- Supports the lower hot bar of a pouch sealer on the floor of its vacuum chamber.
- Datum: the floor's upper face, under the middle of the bar.
- On top: a PEEK heat barrier, 200 × 24 × 12 mm, whose underside lies 46 mm above the floor. A steel carrier above it has M5 threads at −68, 0 and +68 mm. The joint must stay tight as the PEEK grows and creeps.
- Load: 1,005 N downward, 9.5 mm in front of the barrier's centre line.
- Service: the lower bar must come out forward with its support, and return to the same place. The upper bar's beam stays overhead and reaches 24 mm behind the centre line. The lower bar's front face is 14 mm ahead of that line. The cell tray, whose rear edge lies 19 mm ahead of the line and above the foot, is taken off first.
- Room: a rod guide stands 96 mm to the right.
- The rear carries a terminal block and a lead clip.
- Electrolyte may drip on it. Yearly need: 100.

Service sets where the screws go. Behind the bar they would lie under the beam, so all four M5 screws stand in front, 19 mm from the centre line. The tray's rear edge lies right over them; with the tray off, a straight key reaches them 5 mm ahead of the bar. One row is enough, because the load falls 9.5 mm forward, inside the 24 mm web, and doesn't tip the foot.

- **Shape:** an upright web on a foot 48 mm deep and 8 thick.
- **Length:** 188 mm, which leaves 2 mm to the rod guide. The barrier overhangs by 6 mm at each end.
- **Location:** two holes for 4 mm dowels, only 0.03 mm wider, bring the bar back to its place.
- **Barrier screws:** they go in from below, through bores 11 mm wide that end 10 mm under the top. Disc springs under their heads keep the PEEK clamped.

It is milled from 6061 plate and anodised.

CAD program (OpenSCAD, mm):

```openscad
// Pedestal.

$fn = 96;

PITCH = [[3, 0.5], [4, 0.7]];
CLEARANCE = 5.5;  // M5
DRILL_POINT = 140;
LEAD_IN = 0.5;
FLOOR_T = 16;
FOOT_H = 10;
SKIRT_H = 96;
SKIRT_T = 2;
BASE_T = 2;  // the plate that closes the skirt from below
SKIRT_Z = FOOT_H + BASE_T;
FLOOR_Z = SKIRT_Z + SKIRT_H + SKIRT_T;
DECK = FLOOR_Z + FLOOR_T;
BAR_D = 24;
BAR_H = 25;
BAR_X = 15;
SEAM_Z = 219;
CARRIER_SCREW_X = [-68, 0, 68];
LEAD_CLIP_X = -70;
PEDESTAL_CLIP_Z = 36;
TERMINAL_HOLES = 42;
CARRIER_T = 10;
BARRIER_T = 12;
STACK = BAR_H + CARRIER_T + BARRIER_T;
CARRIER_GRIP = 10;
DISC_D = 10;
DISC_SEAT_D = DISC_D + 1;
PEDESTAL_L = 188;
PEDESTAL_FOOT = 48;
PEDESTAL_FOOT_T = 8;
PEDESTAL_HOLE_Y = 19;
PEDESTAL_H = SEAM_Z - STACK - DECK;
PEDESTAL_SCREW_X = [-85, -45, 45, 85];  // all in front of the beam, so that the lower bar comes out alone
DOWEL_X = [-70, 70];
DOWEL_D = 4;
DOWEL_PLAY = 0.03;
eps = 0.01;

module block(l, w, h) {
    translate([-l / 2, -w / 2, 0]) cube([l, w, h]);
}

// A hole that opens both faces.
module through(d, thickness) {
    translate([0, 0, -eps]) cylinder(d = d, h = thickness + 2 * eps);
}

// A blind thread, drilled three pitches deeper, that ends in the drill's point.
module tapped(d, depth) {
    pitch = lookup(d, PITCH);
    drill_r = (d - pitch) / 2;
    drill_depth = depth + 3 * pitch;
    rotate_extrude()
        polygon([
            [0, -eps],
            [d / 2, -eps],
            [d / 2, depth],
            [drill_r, depth],
            [drill_r, drill_depth],
            [0, drill_depth + drill_r / tan(DRILL_POINT / 2)]
        ]);
}

// An H7 bore with a lead-in.
module seat(d, depth) {
    through(d, depth);
    translate([0, 0, -eps])
        cylinder(r1 = d / 2 + LEAD_IN + eps, r2 = d / 2 - LEAD_IN, h = 2 * LEAD_IN + eps);
}

module counterbored(d, thickness, seat_d, sink) {
    through(d, thickness);
    translate([0, 0, -eps]) cylinder(d = seat_d, h = sink + eps);
}

difference() {
    union() {
        block(PEDESTAL_L, PEDESTAL_FOOT, PEDESTAL_FOOT_T);
        block(PEDESTAL_L, BAR_D, PEDESTAL_H);
    }

    for (x = PEDESTAL_SCREW_X)
        translate([x, -PEDESTAL_HOLE_Y, 0]) through(CLEARANCE, PEDESTAL_FOOT_T);

    for (x = DOWEL_X)
        translate([x, -PEDESTAL_HOLE_Y, 0]) seat(DOWEL_D + DOWEL_PLAY, PEDESTAL_FOOT_T);

    for (x = CARRIER_SCREW_X)
        translate([x, 0, 0])
            counterbored(CLEARANCE, PEDESTAL_H, DISC_SEAT_D, PEDESTAL_H - CARRIER_GRIP);

    translate([LEAD_CLIP_X - BAR_X, BAR_D / 2, PEDESTAL_CLIP_Z])
        rotate([90, 0, 0]) tapped(4, 9);

    for (s = [1, -1])
        translate([s * TERMINAL_HOLES / 2, BAR_D / 2, PEDESTAL_CLIP_Z])
            rotate([90, 0, 0]) tapped(3, 7);
}
```
